Near its end, the forearm of a robot changes from a drawn tube to a cast wrist housing. This part joins the two in line.

- Tube: 90 mm outside, wall 4 mm, drawn, so its diameter varies by a few tenths. Four M4 threads round it, 35 mm from its end.
- Housing: machined spigot, 91.88 mm across and 26 long, with eight M5 threads round it at half its length.
- Both screw rings start half a step off the same reference line.
- A 5 mm cable harness runs through the middle.
- Load: 170 N m of bending and 40 N m of twist, reversing with every carton, about seven times a minute.
- The arm works next to people: no screw head or sharp edge may stand out.
- 600 a year, indoors, with carton dust.

With reversing load, screws alone would work loose in thin walls. So both ends are bonded over their full length, and the screws are the second line of defence.

The part is a sleeve 78 mm long, turned from 6061. The tube goes in 44 mm deep. The spigot's bond is shorter and so more loaded: 170 N m presses it with up to 6 × 170,000 / (92 × 26²) = 16 N/mm², which epoxy bears. The bore is 90.4 mm, to take in the drawn tube's tolerance and leave room for adhesive. At the other end the housing's spigot sits in a 92 mm bore, which leaves 0.06 mm all round for the adhesive. An 82 mm web between them stops the tube, and matches its inside, so the harness meets no step at the tube's end.

Outside, the collar is 112 mm across over the spigot. That gives a 10 mm wall, in which the M5 heads sink flush. It then tapers to 102 mm over the tube, where the smaller M4 heads need less.

CAD program (FreeCAD, mm):

```python
"""Wrist collar. Its face at the housing is on z = 0; the tube comes in from -z, and its end stops at z = -34."""

import math
import FreeCAD as App
import Part
from FreeCAD import Vector

TUBE_BOND = 0.4
LEAD_IN = 0.5
WRIST_HOUSING = dict(spigot=(92, 26), radial=(8, 5))
FORE_TUBE = 90
TUBE_WALL = 4
COLLAR_SCREW = 9
WRIST_COLLAR = dict(d=112, ring=42, neck=102, length=78, lap=44)
CLEARANCE = {4: 4.5, 5: 5.5}
COUNTERSINK = {4: 9.6, 5: 12}


def radial(d, count, z):
    """Places round a cylinder that look outward, half a step off the x axis."""
    outward = App.Placement(Vector(d / 2, 0, z), App.Rotation(Vector(0, 1, 0), 90))
    return [App.Placement(Vector(0, 0, 0), App.Rotation(Vector(0, 0, 1), 360 * (k + 0.5) / count)) * outward
            for k in range(count)]


def countersunk(size, depth, at):
    """One line of a hole chart. Each hole runs down the -z of its place."""
    return dict(d=CLEARANCE[size], depth=depth, at=at, sink=COUNTERSINK[size])


def broken(profile):
    """(diameter, z) corners; a third number chamfers that corner."""
    points = []
    for k, (d, z, *size) in enumerate(profile):
        if not size:
            points.append((d, z))
            continue
        for other in (profile[k - 1], profile[(k + 1) % len(profile)]):
            share = size[0] / math.hypot((other[0] - d) / 2, other[1] - z)
            points.append((d + (other[0] - d) * share, z + (other[1] - z) * share))
    return points


def turned(profile):
    """Revolves a closed profile of (diameter, z) about z."""
    points = [Vector(d / 2, 0, z) for d, z in broken(profile)]
    section = Part.Face(Part.makePolygon(points + points[:1]))
    solid = section.revolve(Vector(0, 0, 0), Vector(0, 0, 1), 360)
    if solid.Volume < 0:
        solid.reverse()
    return solid


def drill(shape, chart):
    """Cuts the holes of a chart."""
    air = 0.2
    cutters = []
    for hole in chart:
        d, depth, sink = hole["d"], hole["depth"], hole["sink"]
        cutter = turned([(0, air), (sink + 2 * air, air), (d, (d - sink) / 2), (d, -depth), (0, -depth)])
        cutters += [cutter.transformed(place.toMatrix()) for place in hole["at"]]
    return shape.cut(cutters)


def end_collar_bore(collar, housing, tube):
    """From the tube's mouth, over the web, to the socket for the housing's spigot."""
    (d, length), stop = housing["spigot"], collar["lap"] - collar["length"]
    return [(tube + TUBE_BOND, -collar["length"], LEAD_IN), (tube + TUBE_BOND, stop),
            (tube - 2 * TUBE_WALL, stop), (tube - 2 * TUBE_WALL, -length - 0.5),
            (d, -length - 0.5), (d, 0, LEAD_IN)]


def end_collar_holes(collar, housing, tube):
    (d, length), (count, screw) = housing["spigot"], housing["radial"]
    return [countersunk(screw, (collar["d"] - d) / 2 + 1, radial(collar["d"], count, -length / 2)),
            countersunk(4, (collar["neck"] - tube) / 2 + 1, radial(collar["neck"], 4, COLLAR_SCREW - collar["length"]))]


WRIST_COLLAR_PROFILE = [(WRIST_COLLAR["d"], 0, 1), (WRIST_COLLAR["d"], -WRIST_COLLAR["ring"]),
                        (WRIST_COLLAR["neck"], 16 - WRIST_COLLAR["length"]), (WRIST_COLLAR["neck"], -WRIST_COLLAR["length"], 1),
                        *end_collar_bore(WRIST_COLLAR, WRIST_HOUSING, FORE_TUBE)]
WRIST_COLLAR_HOLES = end_collar_holes(WRIST_COLLAR, WRIST_HOUSING, FORE_TUBE)

collar = turned(WRIST_COLLAR_PROFILE)
collar = drill(collar, WRIST_COLLAR_HOLES)

result = collar
Part.show(result)
```
